A small four-wheeled classroom robot has two of these members along each side. They carry its wheel shafts and hold its cross members. Positions are from the middle of the length and the top face.

1. Three 3.175 mm square shafts cross it at 0 and ±63.5 mm, 12.7 mm down. Each turns in a bearing block located by 4.5 mm square nubs 12.7 mm either side of the shaft. On the inner members the middle block's nubs are at 0 and 25.4 mm forward, with a motor's 6-32 screws at 12.7 and 25.4 mm.
2. A cross member lies on top, screwed at 82.6 mm forward. It also lies against the front end, 101.6 mm forward, screwed 19 mm down.
3. A second cross member lies on top, screwed at 31.8 mm back and on some rails at 19 mm back too.
4. All these screws are 8-32 and stand 7.5 mm inward of the outer side face.
5. Pupils add parts on a 12.7 mm grid of 4.6 mm square holes.
6. A shaft pushes up with as much as 35 N.
7. The same piece must serve left and right. 80,000 a year, used indoors.

The cross members need a top face and an end face, and the shafts need an upright wall. One sheet gives all three: a web 25.4 mm high and 203.2 mm long, with a 13.7 mm flange along the top and a tab at each end. It is 1.17 mm DC01 from a progressive die, zinc plated.

The front end on one side of the robot is the rear end on the other, so both ends are alike. The lower edge stays flat, and the blank hangs from the strip by it while the flange and tabs are bent. Small notches part the top flange from the tabs, so the bends don't run into each other.

The web has two rows of square holes on the grid and a staggered row between them. That middle row lies 12.7 mm down and has holes at 0 and ±63.5 mm for the shafts, with neighbours 12.7 mm away for the nubs. Near each end the flange has a slot two holes long, which takes the front screw.

The part in CadQuery (millimetres):

```python
"""Chassis rail, drawn lying on its web. The origin is the middle of the web's outer face; x runs up, with the top face at x = 12.7, y along the rail and z inward."""

import cadquery as cq

PITCH = 12.7
HALF = PITCH / 2
SHEET = 1.17
BEND_R = 0.6
BEND_ZONE = BEND_R + SHEET  # from a flange's outer face to where the flat begins
HOLE, HOLE_R = 4.6, 0.6  # square frame hole, clears an 8-32 UNC screw
RAIL_CORNER = 0.8
RELIEF = 0.3
FLANGE = 13.7
FLANGE_ROW = SHEET + HALF  # a flange's holes, from the web's outer face
RAIL_HOLES = 16
RAIL_END = RAIL_HOLES * HALF


def hole_row(count, start=0):
    return [start + HALF + k * PITCH for k in range(count)]


def hole_field(count, middle, start=0):
    """Two rows of frame holes beside middle, and the staggered row between them."""
    return [(middle + side * HALF, y) for side in (-1, 1) for y in hole_row(count, start)] + [(middle, y) for y in hole_row(count - 1, start + HALF)]


def flange(length, height, corner):
    """A flange bent up from a sheet on z = 0: its outer face is x = 0, and it runs along y."""
    return (
        cq.Workplane("XZ", origin=(0, length / 2, 0))
        .moveTo(-BEND_ZONE, 0)
        .radiusArc((0, BEND_ZONE), -BEND_ZONE)
        .lineTo(0, height)
        .lineTo(-SHEET, height)
        .lineTo(-SHEET, BEND_ZONE)
        .radiusArc((-BEND_ZONE, SHEET), BEND_R)
        .close()
        .extrude(length)
        .edges("|X")
        .edges(">Z")
        .chamfer(corner)
    )


top, end = PITCH - BEND_ZONE, RAIL_END - BEND_ZONE
row = hole_row(RAIL_HOLES, -RAIL_END)

web = cq.Workplane("XY").center((top - PITCH) / 2, 0).rect(top + PITCH, 2 * end).extrude(SHEET)
reliefs = cq.Workplane("XY").pushPoints([(top, end), (top, -end)]).rect(2 * RELIEF, 2 * RELIEF).extrude(SHEET)
part = web.cut(reliefs).union(flange(2 * (end - RELIEF), FLANGE, RAIL_CORNER).translate((PITCH, 0, 0)))

for side in (1, -1):  # end tabs
    tab = flange(top - RELIEF + PITCH, FLANGE, RAIL_CORNER).rotate((0, 0, 0), (0, 0, 1), side * 90)
    part = part.union(tab.translate(((top - RELIEF - PITCH) / 2, side * RAIL_END, 0)))

tab_holes = (
    cq.Workplane("XZ", origin=(0, RAIL_END, 0))
    .pushPoints([(-HALF, FLANGE_ROW), (HALF, FLANGE_ROW)])
    .rect(HOLE, HOLE)
    .extrude(2 * RAIL_END)
    .edges("|Y")
    .fillet(HOLE_R)
)
top_holes = (
    cq.Workplane("YZ", origin=(PITCH - SHEET, 0, 0))
    .pushPoints([(y, FLANGE_ROW) for y in row[2:-2]])
    .rect(HOLE, HOLE)
    .pushPoints([(side * (RAIL_END - PITCH), FLANGE_ROW) for side in (1, -1)])
    .rect(HOLE + PITCH, HOLE)
    .extrude(SHEET)
    .edges("|X")
    .fillet(HOLE_R)
)
web_holes = (
    cq.Workplane("XY")
    .pushPoints(hole_field(RAIL_HOLES, 0, -RAIL_END))
    .rect(HOLE, HOLE)
    .extrude(SHEET)
    .edges("|Z")
    .fillet(HOLE_R)
)

result = part.cut(tab_holes).cut(top_holes).cut(web_holes)
```
